A belt pulley drives the reducer in a robot's wrist. This part holds the pulley shaft's two bearings, so that the belt does not pull on the reducer. Heights are from the floor of the pocket that it stands in, outward positive.

- Aluminium wall under the floor: 12 mm thick, with a 40 mm bore. Behind it the reducer has a 40 mm recess, 2.4 mm deep, whose step stops the bearings.
- Four M4 threads on a 51 mm circle. Screw heads of the reducer stand round it and leave 67 mm free.
- Two ball bearings, 15 × 32 × 9 mm, fill −14 to +4 mm.
- The pulley's hub, 21 mm in diameter, reaches in to +4 mm. At +11 mm the pulley widens to 30 mm.
- Belt pull up to 350 N, at +27.5 mm; 3,200 rpm.
- Make 1,000 a year.

The belt pulls well outside the bearings. Their centres are only 9 mm apart, so the outer one takes 350 × 37 / 9 = 1.4 kN. The pair is 18 mm long and the wall only 12 mm thick, so the bearings get a steel housing of their own, turned from C45.

Bore, pilot and flange are cut in one chucking, which keeps the shaft square and on the reducer's axis. The 31.98 mm bore grips the outer rings. The 39.96 mm pilot is 14 mm long: it fills the 12 mm wall and enters the reducer's recess by 2 mm, so the step there shuts the bearings in. The wall round them is 4 mm.

Outside, a lip with a 27 mm hole stops the bearings and lets the pulley's hub pass. It ends at +8 mm, 3 mm short of the wider pulley. The flange, 62 × 5 mm, fits between the screw heads and has four 4.5 mm holes. Zinc plating protects it, but the bore is plugged in the bath and stays bare: 8 µm of zinc on its wall would raise the grip on the rings from 0.02 to 0.036 mm and use up the bearings' clearance.

The part in build123d (millimetres):

```python
"""Bearing housing."""

import math
from dataclasses import dataclass
from build123d import *

CUT = Mode.SUBTRACT
HERE = Location()
WAYS = {"+X": (1, 0, 0), "-X": (-1, 0, 0), "+Y": (0, 1, 0), "-Y": (0, -1, 0), "+Z": (0, 0, 1), "-Z": (0, 0, -1)}
METRIC = {3: (0.5, 3.4, 5.5, 2.5, 6.5), 4: (0.7, 4.5, 7, 3, 8), 5: (0.8, 5.5, 8.5, 4, 10), 6: (1, 6.6, 10, 5, 11),
          8: (1.25, 9, 13, 6, 15), 10: (1.5, 11, 16, 8, 18), 12: (1.75, 13.5, 18, 10, 20), 16: (2, 18, 24, 14, 33)}
CAP = "ISO4762"


def facing(way, x=0, y=0, z=0):
    """A place whose own z points the given way."""
    return Plane((x, y, z), x_dir=WAYS["+Y" if "X" in way else "+X"], z_dir=WAYS[way]).location


def polar(r, angle, about=(0, 0)):
    return about[0] + r * math.cos(math.radians(angle)), about[1] + r * math.sin(math.radians(angle))


def ring_of(count, circle, start=0):
    return [polar(circle / 2, start + 360 * k / count) for k in range(count)]


@dataclass(frozen=True, eq=False)
class Screws:
    """A group of socket screws, in the frame of their link. The seat lies under the heads, or flush with those that are sunk."""
    name: str
    d: int
    length: int
    grip: float
    seat: Location
    spots: list
    kind: str = CAP

    def places(self, home=HERE):
        return [home.inverse() * self.seat * Pos(*spot) for spot in self.spots]

    @property
    def copies(self):
        return [f"{self.name}-{k + 1}" for k in range(len(self.spots))]

    @property
    def tap_drill(self):
        return round(self.d - METRIC[self.d][0], 1)

    @property
    def tap_depth(self):
        return self.length - self.grip + 2 * METRIC[self.d][0]

    @property
    def drill_depth(self):
        return self.tap_depth + 2 * METRIC[self.d][0]


LEAD_IN = 0.5
BELT_FLOOR = 104
AT_J5_INPUT = facing("+Y", y=BELT_FLOOR)
HOUSING_SCREWS = Screws("Bearing housing screw", 4, 12, 5, AT_J5_INPUT * Pos(0, 0, 5), ring_of(4, 51))
BEARING_HOUSING = [(13.5, 4), (15.99, 4), (15.99, -14), (19.98, -14), (19.98, 0), (31, 0), (31, 5), (20, 5), (20, 8), (13.5, 8)]


def outline(corners):
    """A polygon; a third number rounds that corner."""
    with BuildSketch() as sketch:
        with BuildLine():
            Polyline(*[c[:2] for c in corners], close=True)
        make_face()
        for u, v, r in (c for c in corners if len(c) > 2 and c[2]):
            fillet(sketch.vertices().sort_by_distance((u, v, 0))[0], r)
    return sketch.sketch


def chamfered(section, size=LEAD_IN):
    """A half section with its square outside corners broken."""
    out = []
    for before, corner, after in zip(section[-1:] + section[:-1], section, section[1:] + section[:1]):
        a, b = Vector(*corner) - Vector(*before), Vector(*after) - Vector(*corner)
        if corner[0] and a.normalized().cross(b.normalized()).Z > 0.99:
            cut = min(size, a.length / 4, b.length / 4)
            out += [(p.X, p.Y) for p in (Vector(*corner) - a.normalized() * cut, Vector(*corner) + b.normalized() * cut)]
        else:
            out.append(corner)
    return out


def each(things):
    """One thing or a list of them, as a list."""
    return things if isinstance(things, list) else [things]


def revolved(section, places):
    solid = revolve(Plane.XZ * outline(section), Axis.Z, mode=Mode.PRIVATE)
    return [place * solid for place in places]


def spun(section, *places, mode=Mode.ADD):
    """Revolves a half section (radius, z) about the z axis of each place."""
    add(revolved(section, places or [HERE]), mode=mode)


def clearance_holes(groups, home=HERE, sunk=0):
    holes = []
    for screws in each(groups):
        _, hole, _, _, counterbore = METRIC[screws.d]
        head = [(counterbore / 2, 0), (counterbore / 2, sunk)] if sunk else []
        holes += revolved([(0, -screws.grip), (hole / 2, -screws.grip), (hole / 2, 0), *head, (0, sunk)], screws.places(home))
    add(holes, mode=CUT)


def tapped_holes(groups, home=HERE, through=0):
    holes = []
    for screws in each(groups):
        r, core = screws.d / 2, screws.tap_drill / 2
        blind = [(0, -screws.drill_depth - 0.6 * core), (core, -screws.drill_depth), (core, -screws.tap_depth), (r, -screws.tap_depth)]
        section = [*([(0, -through), (r, -through)] if through else blind), (r, 0), (0, 0)]
        holes += revolved(section, [place * Pos(0, 0, -screws.grip) for place in screws.places(home)])
    add(holes, mode=CUT)


section = BEARING_HOUSING
home = AT_J5_INPUT
clear = [HOUSING_SCREWS]
sunk = 0
tapped = ()
through = 0

with BuildPart() as part:
    spun(chamfered(section))
    for screws in clear:
        clearance_holes(screws, home, sunk)
    for screws in tapped:
        tapped_holes(screws, home, through)

result = part.part
```
